- Links the last joint of a robot's wrist to its tool flange, and houses a small round circuit board.
- Datum: the joint's face, z toward the tool.
- Joint side: 88 mm across, with a spigot of 44 x 3 mm. Twelve M3 screws enter by 6 mm on a 74 mm circle, with a 3 mm dowel on the same circle.
- Tool side: the flange seats at z = 16. Its 61 mm spigot enters by 2 mm, and eight M3 screws enter by 6 mm on a 68 mm circle.
- A clear ring, at least 74.3 mm in the bore and 78 mm outside, lies between z = 9.5 and 16. Lamps on the board must light it from within.
- The board is 59 mm across, with four M2.5 screws on a 51 mm circle, and lies at z = 9. Wires pass through its centre.
- Load: 70 N m, bending or twisting.
- Coolant mist outside; 1,500 a year.

Two spigots have to run true to each other, so this is a turned part in 6061-T6, with milled windows and drilled holes, then anodised.

A flange 88 mm across and 9.5 mm high matches the joint. The M3 core holes from below are 7.7 mm deep and stay blind in it.

A crown of 74 mm outside and 61 mm inside rises to 16 mm. It carries the tool flange, and the clear ring fits round it. Eight windows, 8 mm wide and open at the top, let the lamps shine out. The posts between them are about 19 mm wide and take the flange's eight screws. Bending loads these with 4 x 70 / (8 x 0.068) = 515 N each.

Inside, a 6 mm floor has threads for the board's screws. Spacers of 3 mm bring the board to its height. The floor's 44 mm bore centres the joint and passes the wires.

The model, in build123d:

```python
"""Tool collar."""

import math
from dataclasses import dataclass
from build123d import *

PITCH = {2.5: 0.45, 3: 0.5, 4: 0.7, 5: 0.8, 6: 1, 8: 1.25}
LEAD_IN = 0.5
CAP_EDGE = 2
CAP_RING_T = 3
MARK_D, MARK_L, MARK_DEEP = 1.5, 3, 0.6  # zero marks at the seams
RING_SCREWS, DOWEL_D, DOWEL_IN = 12, 3, 5
BEARING_W = 7
SEAL_W = 4
CUP_WALL = 0.6
CAM_GAP = 0.7
BEARING_LIP, SNAP_RINGS = 2, {30: (29, 1.5, 2.3), 20: (19.2, 1.2, 1.75)}  # type SW, by shaft: groove, thickness, width
GAP_PAD_ROOM = 3
TIE_EDGE = 3.8
MAGNET_OUT = 1.5
HEAD_ROOM = 3
OUTPUT_HEAD_WAYS, ROTOR_HEAD_WAY = (0, 180), 320  # the mean of two opposite heads is free of the ring's run-out and side shift


@dataclass(eq=False)
class Joint:
    """One size of joint. z runs from the seam to the cap, and the branch points along x."""

    name: str
    d: float  # housing
    wall: float
    low: float  # seam to branch axis
    high: float  # branch axis to cap face
    rim_bore: float
    cap_ring_bore: float
    cap_pcd: float
    cap_m: float
    size: int  # strain wave unit
    mesh_d: float
    ring_d: float
    ring_pcd: float
    ring_m: float
    ring_screw_l: float
    groove_w: float
    flange_screw_l: float
    brim: float
    ring_top: float
    race_d: float
    spline_d: float
    spline_w: float
    spline_pcd: float
    spline_screws: int
    spline_screw_l: float
    web_front: float  # the wall across the housing
    web_t: float
    flange_t: float  # output flange
    pilot: float
    tube_d: float
    tube_bore: float
    journal: float  # rotor shaft
    shaft_bore: float
    bearing_d: float
    wave_h: float
    wave_n: float
    front_seal_d: float
    land: float
    web_seal_d: float
    web_seal_w: float
    cam_pcd: float
    cam_m: float
    cam_screws: int
    cam_screw_l: float
    flats: float
    stator_d: float  # motor
    stack: float
    key_l: float
    winding: float
    gap_d: float
    rotor_bore: float
    slots: int
    sleeve_wall: float
    plate_t: float  # rear plate
    plate_pcd: float
    plate_m: float
    brake_d: float
    brake_m: float
    brake_nm: float
    brake_sink: float
    standoff: float  # board
    standoff_pcd: float
    board_d: float
    board_flat: float
    motor_nm: float  # ratings
    rated: float
    peak: float
    speed: float
    grams: dict
    carrier_d: float = 0  # the board's carrier, where the bridges need cooling
    carrier_pcd: float = 0
    carrier_window: float = 0

    def __post_init__(j):
        j.top = j.low + j.high
        j.end = j.top - CAP_RING_T - CAP_EDGE
        j.web_rear = j.web_front + j.web_t
        j.cam_rear = j.web_front - CAM_GAP
        j.ring_grip = j.ring_screw_l - j.ring_top
        j.groove_floor = j.ring_screw_l + j.ring_m + 0.3
        j.access_d = j.ring_m + 1
        j.brim_bore = j.race_d + 1
        j.register_top = j.flange_t + j.brim - CUP_WALL - 0.7
        j.hub_floor = j.flange_t + 3
        j.wave_seat = j.hub_floor + SEAL_W + 1
        j.front_bearing = j.wave_seat + j.wave_h
        j.stack_front = j.web_rear + j.ring_m + 1.5 + j.winding
        j.stack_rear = j.stack_front + j.stack
        j.drum_end = j.stack_rear + MAGNET_OUT + 0.5
        j.cam_grip = 1.8 * j.cam_m
        j.cam_seat = j.cam_rear - j.cam_grip + j.cam_screw_l
        j.sleeve_end = j.stack_rear + j.winding + 3
        j.plate_rear = j.sleeve_end + j.plate_t
        j.brake_face = j.plate_rear - j.brake_sink
        j.rear_bearing = j.brake_face - BEARING_W
        j.plate_front = j.rear_bearing - BEARING_LIP
        j.snap_groove, j.snap_t, j.snap_w = SNAP_RINGS[j.journal]
        j.hub_seat = j.brake_face + j.snap_t
        j.board_z = j.plate_rear + j.standoff
        j.deck = j.board_z - GAP_PAD_ROOM
        j.track_z = j.board_z - HEAD_ROOM
        j.brake_rear = j.track_z - 4
        j.brake_pcd = j.brake_d - 7
        j.brake_screw_l = 5 * math.floor((j.brake_rear - j.plate_rear + 2) / 5) + (j.standoff < 25)
        j.brake_seat = j.brake_face - 5.5 + j.brake_screw_l
        j.shaft_end = j.track_z - 2.5
        j.tube_end = j.board_z + 1
        j.stem = j.tube_d - 1
        j.output_track = j.tube_d / 2 + 5.5
        j.rotor_track = j.output_track + 7
        j.heads = [*[("Output", j.output_track, angle) for angle in OUTPUT_HEAD_WAYS], ("Rotor", j.rotor_track, ROTOR_HEAD_WAY)]
        j.tie_spot = (j.board_flat - TIE_EDGE, round(0.3 * j.board_flat) + 0.5)
        j.lead_r = j.stator_d / 2 - 4
        j.notch_r = j.lead_r - 2.5
        j.inlet_r, j.outlet_r, j.lead_plug_r = j.tube_d + 5, round(0.7 * j.board_flat), round(0.8 * j.board_flat)


SMALL = Joint(
    "Small", d=88, low=59, high=52, cap_ring_bore=71.5, cap_pcd=79, cap_m=2.5,
    wall=3.5, rim_bore=73.5, web_front=29.5, web_t=6, sleeve_wall=3.5,
    size=17, mesh_d=43, ring_d=80, ring_pcd=74, ring_m=3, ring_screw_l=25, groove_w=8, flange_screw_l=10, brim=2.5, ring_top=19, race_d=64,
    spline_d=60, spline_w=7, spline_pcd=52, spline_screws=8, spline_screw_l=12,
    flange_t=3, pilot=44, tube_d=15, tube_bore=12,
    journal=20, shaft_bore=16, bearing_d=32, wave_h=1.6, wave_n=50, front_seal_d=26, land=35, web_seal_d=42, web_seal_w=4, flats=18.5,
    cam_pcd=26, cam_m=2.5, cam_screws=4, cam_screw_l=30,
    stator_d=60, stack=12, key_l=10, winding=4, gap_d=43, rotor_bore=33, slots=18,
    plate_t=6, plate_pcd=66.5, plate_m=2.5, brake_d=48, brake_m=2.5, brake_nm=0.5, brake_sink=1,
    standoff=20, standoff_pcd=59, board_d=71, board_flat=30,
    motor_nm=0.6, rated=31, peak=70, speed=180,
    grams=dict(flexspline=65, outer=190, inner=200, spline=70, cam=70, stack=102, windings=55, rotor=58, brake=130, hub=13, disc=5))
COLLAR_T = 9.5
LIGHT_H = 6.5
TOOL_SCREW_PCD = 68
TOOL_SCREWS = 8
CROWN_D = 74
CROWN_BORE = 61
WINDOW_W = 8
COLLAR_FLOOR = 6
TOOL_BOARD_PCD = 51
CROWN_TOP = COLLAR_T + LIGHT_H


def at(z=0.0, turn=0.0):
    return Pos(0, 0, z) * Rot(0, 0, turn)


def polar(r, angle):
    return r * math.cos(math.radians(angle)), r * math.sin(math.radians(angle))


def bolt_circle(pcd, count, start=None):
    """Even places on a circle; they straddle the x axis unless start is given."""
    start = 180 / count if start is None else start
    return [polar(pcd / 2, start + k * 360 / count) for k in range(count)]


def chamfered(profile):
    """Corners (diameter, z) of a closed profile; a third number chamfers that corner."""
    corners = []
    for k, (d, z, *size) in enumerate(profile):
        if not size:
            corners.append((d, z))
            continue
        for other in (profile[k - 1], profile[(k + 1) % len(profile)]):
            share = size[0] / math.hypot((other[0] - d) / 2, other[1] - z)
            corners.append((d + (other[0] - d) * share, z + (other[1] - z) * share))
    return corners


def half_section(profile):
    with BuildSketch(Plane.XZ) as section:
        with BuildLine():
            Polyline(*[(d / 2, z) for d, z in chamfered(profile)], close=True)
        make_face()
    return section.sketch


def drill(face, spots, d, depth):
    """Holes into the part being built, from a plane that faces out of it."""
    with Locations(*[face.location * Pos(*spot) for spot in spots]):
        Cylinder(d / 2, depth, align=(Align.CENTER, Align.CENTER, Align.MAX), mode=Mode.SUBTRACT)


def tap_depths(m, grip):
    """Depth of thread and of core hole for a screw that goes in by grip."""
    return round(grip + 1.6 * PITCH[m], 1), round(grip + 3.3 * PITCH[m], 1)


def tap(face, spots, m, grip):
    thread, core = tap_depths(m, grip)
    drill(face, spots, m, thread)
    drill(face, spots, m - PITCH[m], core)


def upward(z):
    return Plane.XY.offset(z)


def downward(z):
    """The underside at z; its y is the part's -y."""
    return Plane((0, 0, z), x_dir=(1, 0, 0), z_dir=(0, 0, -1))


def mark_spot(d, angle=90):
    return [polar((d + MARK_D) / 2 - MARK_DEEP, angle)]


def dowel_spot(pcd):
    return [(0, pcd / 2)]


def dowel_hole(face, pcd):
    drill(face, dowel_spot(pcd), DOWEL_D, DOWEL_IN + 0.5)
    drill(face, dowel_spot(pcd), DOWEL_D - 0.2, DOWEL_IN + 1.5)


def joint_face(face, d, pcd, m, grip):
    """Screw ring, dowel hole and zero mark of a face that carries the next joint or link."""
    tap(face, bolt_circle(pcd, RING_SCREWS), m, grip)
    dowel_hole(face, pcd)
    drill(face, mark_spot(d), MARK_D, MARK_L)


UP = (Align.CENTER, Align.CENTER, Align.MIN)


def tool_collar_profile():
    return [(SMALL.pilot, 0, LEAD_IN), (SMALL.d, 0, 0.3), (SMALL.d, COLLAR_T, 1), (CROWN_D, COLLAR_T), (CROWN_D, CROWN_TOP, 0.3), (CROWN_BORE, CROWN_TOP, LEAD_IN),
            (CROWN_BORE, COLLAR_FLOOR), (SMALL.pilot, COLLAR_FLOOR, LEAD_IN)]


TOOL_BOARD_SPOTS = bolt_circle(TOOL_BOARD_PCD, 4, 22.5)

with BuildPart() as collar:
    revolve(half_section(tool_collar_profile()), Axis.Z)
    joint_face(downward(0), SMALL.d, SMALL.ring_pcd, SMALL.ring_m, SMALL.ring_grip)
    with Locations(at(COLLAR_T + 0.5)), PolarLocations(CROWN_D / 2, TOOL_SCREWS):  # windows from the lamps to the light ring
        Box(CROWN_D - CROWN_BORE + 4, WINDOW_W, LIGHT_H, align=UP, mode=Mode.SUBTRACT)
    tap(upward(CROWN_TOP), bolt_circle(TOOL_SCREW_PCD, TOOL_SCREWS), 3, 6)
    drill(upward(COLLAR_FLOOR), TOOL_BOARD_SPOTS, 2.5, COLLAR_FLOOR)

result = collar.part
```
